This cell carries the middle doublet of a microscope objective and is the one group moved sideways, by 0.1 mm each way, to take out coma. Measured forward from its rear face, a brass cell bears on it at 0, on a ring 15.6 to 17.6 mm across, and a brass lens holder at 10.0 mm, on a ring 14.0 to 17.6 mm across; they clamp it with 160 N. Around it is a brass barrel with an 18 mm bore and four 3 mm radial holes at 5.0 mm, through which a 1 mm pin taps it and epoxy then locks it. The doublet is 14 mm in diameter and 6 mm thick, with a bulging front face of 29 mm radius whose vertex must lie at 9.0 mm; its rim starts at 3.5 mm. The optics need a 13 mm clear circle at that face. A knock loads the cell sideways with 50 N. Yearly need: 10,000.

Clamped between two faces, the cell has to slide under light taps and then stay put. An outside diameter of 17.8 mm h9 in the 18 mm bore gives the 0.1 mm each way. Friction holds 2 x 0.15 x 160 = 48 N, just short of the 50 N knock, so the outside stays bare brass for the epoxy to bond to.

I turn it from brass C360, like its neighbours, so that the clamp holds through temperature changes. Outside, lens bore and seat are cut in one chucking.

The doublet enters from the rear through a 15.6 mm skirt. It rests on the edge of a 13 mm opening, in a 14.2 mm bore, 4 mm long, with 0.1 mm of flexible epoxy around its rim. The opening has a 0.3 mm land and then flares forward, so little wall faces the beam. The flare leaves a front bearing ring about 0.8 mm wide, at 4 MPa. The inside is matt black.

CAD program (CadQuery, mm):

```python
"""Middle cell."""

from math import sqrt
import cadquery as cq

BREAK = 0.2
MOUNT_L = 4.9
BARREL_L = 47.5
BORE_D = 18
FLANGE_T = 1.5
SHOULDER_TO_TIP = 49.4  # with 10.5 of working distance: the 60 parfocal standard
OPENING_D = 7
OPENING_T = 0.3
COLLAR_L = 8
FRONT_RADII = (-15.6, -11.4)
FRONT_T = 7.5
DOUBLET_D = 14
MIDDLE_RADII, MIDDLE_T = (29, -44), 6  # 4 of N-FK51A and 2 of N-SF6, cemented on R-14.5
AIR_GAPS = 9.1, 8.9  # focus 59.95 from the shoulder
BOND = 0.2  # on the diameter: room to centre a lens, and for a flexible epoxy that gives as the brass grows
CENTRING_PLAY = 0.2
MIDDLE_L, MIDDLE_STOP_D, SKIRT_BORE, LENS_GRIP = 10, 13, 15.6, 4
STOP_LAND = 0.3  # every stop is a thin edge, against glare


def sag(radius, d):
    """How far a lens face lies behind its vertex at the diameter d."""
    return radius * (1 - sqrt(1 - (d / 2 / radius) ** 2))


TIP_Z = MOUNT_L + SHOULDER_TO_TIP
FLANGE_Z = BARREL_L - FLANGE_T
NOSE_Z = FLANGE_Z - COLLAR_L
MIDDLE_Z = NOSE_Z - MIDDLE_L
FRONT_LENS_Z = TIP_Z - OPENING_T + sag(FRONT_RADII[0], OPENING_D) - FRONT_T
MIDDLE_LENS_Z = FRONT_LENS_Z - AIR_GAPS[0] - MIDDLE_T
MIDDLE_D = BORE_D - CENTRING_PLAY
MIDDLE_SEAT = MIDDLE_LENS_Z + MIDDLE_T - sag(MIDDLE_RADII[0], MIDDLE_STOP_D) - MIDDLE_Z
MIDDLE_CONE = MIDDLE_L - MIDDLE_SEAT - STOP_LAND


def section(*corners):
    """Half section of a round piece, from (diameter, height) corners, closed along the axis."""
    points = [(0, corners[0][1]), *[(d / 2, z) for d, z in corners], (0, corners[-1][1])]
    return cq.Workplane("XZ").polyline(points).close()


lens_bore, mouth = DOUBLET_D + BOND, MIDDLE_SEAT - LENS_GRIP
cell = section(
    (MIDDLE_D - 2 * BREAK, 0),
    (MIDDLE_D, BREAK),
    (MIDDLE_D, MIDDLE_L - BREAK),
    (MIDDLE_D - 2 * BREAK, MIDDLE_L),
).revolve(360, (0, 0, 0), (0, 1, 0))

# Skirt, lens bore and seat; the doublet goes in from the rear
bore = section(
    (SKIRT_BORE, 0),
    (SKIRT_BORE, mouth - (SKIRT_BORE - lens_bore) / 2),
    (lens_bore, mouth),
    (lens_bore, MIDDLE_SEAT),
    (MIDDLE_STOP_D, MIDDLE_SEAT),
    (MIDDLE_STOP_D, MIDDLE_L - MIDDLE_CONE),
    (MIDDLE_STOP_D + 2 * MIDDLE_CONE, MIDDLE_L),
).revolve(360, (0, 0, 0), (0, 1, 0))

result = cell.cut(bore)
```
